The owner winds a toy robot with this loose piece, by finger and thumb, against up to about 45 N mm. It fits a steel arbor with a 2.4 mm square, 9.5 mm long, whose corners are rounded to Ø3.0 and whose end lies 21.5 mm from the robot's middle; on the same scale the body's wall, with a Ø5.8 hole, stands at 23 to 26 mm, and the robot's raised arm comes down to rest across the piece, out to 41.3 mm, while fingers turn it beyond. It should look like a clockwork key of the 1950s, and 16,000 are needed a year.

Wings, shank and a blind square socket in one piece, 16,000 times a year, make this a zinc die casting, with a slide for the socket.

The socket is 8 mm deep. It measures 2.64 mm across at the mouth and about 2.44 mm at the floor, so it has draft for the slide and still closes up on the 2.4 mm square. The metal round it is Ø4.8, which leaves 0.5 mm all round in the Ø5.8 hole.

Fully on, the key starts 13.5 mm from the robot's middle. The wings' inner edges then turn at 51 mm, nearly 10 mm outside the arm, which is room for fingertips. Between them a plain Ø3.6 shank gives the arm something smooth to rest on.

The two wings are Ø11 discs with centres 17 mm apart, so 45 N mm takes only 45/17 = 2.6 N at each. They are 1.3 mm thick with 5° of draft, and a Ø4 hole in each gives the period look.

The part in build123d (millimetres):

```python
"""Key. Die-cast, with a square socket for the arbor."""

from build123d import *

SOCKET, SOCKET_DEEP, SOCKET_D, SHANK_D, SHANK_L = 2.5, 8.0, 4.8, 3.6, 45.0       # the key's wings turn 10 outside the arm, which rests on its shank
WING_D = 11.0
WING_Y = 8.5
WING_T = 1.3
WING_HOLE = 4.0


def outline(*corners):
    """A face through corners (u, v) or (u, v, radius)."""
    with BuildSketch(mode=Mode.PRIVATE) as shape:
        Polygon(*(c[:2] for c in corners), align=None)
        for u, v, r in (c for c in corners if len(c) == 3 and c[2]):
            fillet(shape.vertices().sort_by_distance((u, v, 0))[0], r)
    return shape.sketch


def turned(*profile):
    """A solid of revolution about Z from corners (radius, z) or (radius, z, fillet)."""
    return Solid.revolve(Plane.XZ * outline(*profile).face(), 360, Axis.Z)


def key_socket():
    with BuildPart(mode=Mode.PRIVATE) as socket:
        with BuildSketch(Plane.YZ):
            RectangleRounded(SOCKET + 0.14, SOCKET + 0.14, 0.45)
        extrude(amount=SOCKET_DEEP, taper=0.7)
    return socket.part


hub = SHANK_L - 4
with BuildPart() as key:
    with BuildSketch() as wings:
        with Locations((hub + 2, WING_Y), (hub + 2, -WING_Y)):
            Circle(WING_D / 2)
        with Locations((hub + 0.5, 0)):
            Rectangle(7, 2 * WING_Y)
        fillet([v for v in wings.vertices() if abs(v.Y) < WING_Y - 0.5], 1.5)
        with Locations((hub + 2, WING_Y), (hub + 2, -WING_Y)):
            Circle(WING_HOLE / 2, mode=Mode.SUBTRACT)
    extrude(amount=WING_T / 2, both=True, taper=5)
    add(Plane.YZ * turned((0, 0), (SOCKET_D / 2, 0, 0.3), (SOCKET_D / 2, SOCKET_DEEP + 1, 2), (SHANK_D / 2, SOCKET_DEEP + 3, 2), (SHANK_D / 2, hub + 2.5, 1.5), (0, hub + 2.5)))
    add(key_socket(), mode=Mode.SUBTRACT)

result = key.part
```
